Top piston of a three-piston air actuator: it takes the closing springs, lets in the air and shows the position. Datum: its disc's underside, valve shut.

- Bore 25 mm. It rests on a slotted 6.9 mm rod, which takes air at the centre.
- Two springs, inside diameters 18.4 and 13.6 mm, stand between 3.6 mm and the cap's roof at 16.1 mm.
- It must stop after 0.6 mm of lift, through a 0.5 mm shim, 7 x 13 mm, against that roof.
- Cap bore 7 mm above the roof, with an air gallery from 21.7 to 26.9 mm and a taper on to 27.7 mm. A sensor thread starts at 31.8 mm.
- A steel target, 1.2 mm thick with an M2.5 shank 4.5 mm long, ends the rod. When open, its top is 0.5 mm below a sensor at 35.3 mm.
- Air 6.2 bar; stop force up to 520 N; 1.6 mm O-ring cord; -10 to 60 C.
- 5,000 a year.

The heights settle most of this part. Roof 16.1, less 0.6 lift and 0.5 shim, puts the stop face at 15.0 mm. Sensor 35.3, less 0.5 gap, 0.6 lift and 1.2 target, ends the rod at 33.0 mm.

I turn it from 6061-T6, all sliding faces in one chucking, and anodise it. A 13.2 mm boss carries the shim and centres the inner spring. The disc has one O-ring in a 2 mm groove.

Two rod O-rings, at 19.6 and 29.6 mm, straddle the gallery. At full lift the lower groove is still 0.5 mm below it, and the upper one stops 0.6 mm short of the sensor thread. A 1.5 mm feed hole at 24.0 mm sits opposite the gallery's middle at half lift.

The air passage is 2.5 mm wide up to 18 mm, then 2.05 mm. That is also the tapping size for M2.5, so one hole serves air and target. A dry thread would leak air toward the sensor, so the target goes in with anaerobic sealant in the thread and under its head.

CAD program (build123d, mm):

```python
"""Upper piston."""

from build123d import *

LIFT = 0.6  # set by the shim on the upper piston
PLAY = 0.1  # on the diameter, off whatever slides
EDGE, ARRIS = 0.3, 0.1  # broken edges, and those that must keep their face
GLAND = 1.44
GROOVE_W = 2
LEDGE = 8
FOIL = 0.08
PLIES = 2
HOLDER_H = 7.3
HOUSING_L = 49
SOCKET_DEEP = 3.5
ROD_BORE, FLOOR = 7, 10.6  # for the stem and all rods
UPPER_BORE = 25
RING_LIP = 1.3
ROD_D = ROD_BORE - PLAY
PISTON_T, DIVIDER_T = 3.6, 3.6
PISTON_GAP, HEADROOM = 0.6, LIFT + 0.6  # under and over each disc when shut: the springs' force goes to the seat
STAGE = PISTON_GAP + PISTON_T + HEADROOM + DIVIDER_T
UPPER_BOSS_D, ROD_SEALS = 13.2, (19.6, 29.6)
UPPER_AIR_D, UPPER_AIR_DEEP, ROD_AIR_D, FEED_D = 2.5, 18, 2.05, 1.5  # air passages of the upper piston
TARGET_T = 1.2
SHANK_D = 2.5
SHANK_TAP_L = 5.3
BOSS_H = 21.5
CAP_T = 1.8
AIR_AT = 4.5
SENSOR_OUT = 14
SENSOR_L, SENSOR_GAP = 20, 0.5  # gap to the target when open: half the sensor's range
RING_T = 0.6
SHIM_T = 0.5
HOLDER_AT = LEDGE + PLIES * FOIL
HOUSING_AT = HOLDER_AT + HOLDER_H - SOCKET_DEEP
LOWER_AT, MIDDLE_AT, UPPER_AT = (HOUSING_AT + FLOOR + PISTON_GAP + i * STAGE for i in range(3))
CAP_AT = HOUSING_AT + HOUSING_L
SENSOR_AT = CAP_AT + BOSS_H + SENSOR_OUT - SENSOR_L
CAP_TOP = -RING_LIP - RING_T
ROOF = CAP_TOP - CAP_T
UPPER_L = SENSOR_AT - SENSOR_GAP - LIFT - TARGET_T - UPPER_AT
SPRING_L = CAP_AT + ROOF - UPPER_AT - PISTON_T
UPPER_BOSS_TOP = PISTON_T + SPRING_L - LIFT - SHIM_T  # the shim meets the cap when open
FEED_AT = CAP_AT + AIR_AT - LIFT / 2 - UPPER_AT
UP = (Align.CENTER, Align.CENTER, Align.MIN)
CUT = Mode.SUBTRACT


def disc(d, low, high, mode=Mode.ADD):
    with Locations((0, 0, low)):
        Cylinder(d / 2, high - low, align=UP, mode=mode)


def rim(piece, d, z):
    """The circular edges of diameter d at height z."""
    return [e for e in piece.edges().filter_by(GeomType.CIRCLE) if abs(2 * e.radius - d) < 1e-3 and abs(e.arc_center.Z - z) < 1e-3]


def drilled(d, start, way, depth):
    """A drilled hole with its 118 degree point."""
    with Locations(Plane(start, z_dir=way)):
        Cylinder(d / 2, depth, align=UP, mode=CUT)
        with Locations((0, 0, depth)):
            Cone(d / 2, 0, 0.3 * d, align=UP, mode=CUT)


def o_ring_groove(bore, z):
    disc(bore, z - GROOVE_W / 2, z + GROOVE_W / 2, CUT)
    disc(bore - 2 * GLAND, z - GROOVE_W / 2, z + GROOVE_W / 2)


d = UPPER_BORE - PLAY
with BuildPart() as piston:
    disc(d, 0, PISTON_T)
    disc(UPPER_BOSS_D, PISTON_T, UPPER_BOSS_TOP)  # centres the inner spring
    disc(ROD_D, UPPER_BOSS_TOP, UPPER_L)
    chamfer(rim(piston, d, 0) + rim(piston, d, PISTON_T), ARRIS)
    chamfer(rim(piston, UPPER_BOSS_D, UPPER_BOSS_TOP) + rim(piston, ROD_D, UPPER_L), EDGE)
    o_ring_groove(UPPER_BORE, PISTON_T / 2)
    for z in ROD_SEALS:
        o_ring_groove(ROD_BORE, z)
    drilled(UPPER_AIR_D, (0, 0, 0), (0, 0, 1), UPPER_AIR_DEEP)
    disc(ROD_AIR_D, UPPER_AIR_DEEP, UPPER_L, CUT)
    disc(SHANK_D, UPPER_L - SHANK_TAP_L, UPPER_L, CUT)
    drilled(FEED_D, (-ROD_D / 2, 0, FEED_AT), (1, 0, 0), ROD_D / 2)

result = piston.part
```
